Between an instrument's front cover and the clear film over its controls we need a spacer that frames two keys and holds the display. The film is 88 x 60 mm and must lie flat, because users wipe it with 70% ethanol and liquid must not collect in steps.

It lies in a pocket 89.5 x 61.5 mm and 1.5 mm deep, and its top should be level with the cover around it. From the pocket's centre, x to the right and y up:
- start key, 18 x 10 mm, at (-26, 17)
- stop key, 64 x 23 mm, at (0, -9)
- display window, 42 x 11 mm, at (9, 17)

The key tops stand 1.5 mm above the pocket's floor and move down 0.4 mm under a 3 N press. The display's window stands 1.2 mm proud of a body 46 x 15 mm, which hangs through an opening in the cover and has no other support.

Make it for 5 to 40 °C and 300 instruments a year.

A flat frame does all of this except close the gap around itself, which silicone does, so I cut it from 1.5 mm polycarbonate sheet with no further shaping. That thickness fills the pocket and matches the keys at rest, so the film rests on one level surface. The display's window ends 0.3 mm lower and does not press on the film.

The outline is 88 x 60 mm, which leaves 0.75 mm all round in the pocket. Its corners have a 1.5 mm radius. The film ends at the same outline, so the gap, left open, is a groove 0.75 mm wide and 1.5 mm deep, in which ethanol collects. I have it filled all round, level with the cover, with neutral-cure silicone of the alkoxy type, because some other cures can crack polycarbonate. This is done once the frame is glued in and the film is bonded, since silicone on the frame's face would keep the film from sticking. It takes about 0.34 mL for each instrument, and needs about a day to cure before the first wipe.

Each opening is 0.6 mm larger than what stands in it. A gap of 0.3 mm a side lets a key travel without rubbing, and is narrow enough for the film to bridge without a visible dip.

The display is glued up against the back of the frame. Its body is 46 x 15 mm and the opening 42.6 x 11.6 mm, so there is a 1.7 mm land for adhesive on every side.

The narrowest strip, between the start key and the display, is 4.4 mm wide. That is enough to handle the frame and to bond the film.

The model, in FreeCAD:

```python
"""Keypad."""

import FreeCAD as App
import Part
from FreeCAD import Vector

KEYPAD, START_KEY, STOP_KEY, DISPLAY = (88, 60, 1.5), (18, 10), (64, 23), (42, 11)
START_AT = (-26, 17)
STOP_AT = (0, -9)
DISPLAY_AT = (9, 17)

length, width, thickness = KEYPAD  # silicone fills the 0.75 mm gap round it in the pocket
plate = Part.makeBox(length, width, thickness, Vector(-length / 2, -width / 2, 0))
corners = [e for e in plate.Edges if abs(e.BoundBox.ZLength - thickness) < 0.01]
plate = plate.makeFillet(1.5, corners)

openings = []
for (x, y), (w, h) in ((START_AT, START_KEY), (STOP_AT, STOP_KEY), (DISPLAY_AT, DISPLAY)):
    w, h = w + 0.6, h + 0.6
    openings.append(Part.makeBox(w, h, thickness + 2, Vector(x - w / 2, y - h / 2, -1)))

result = plate.cut(openings)
Part.show(result)
```
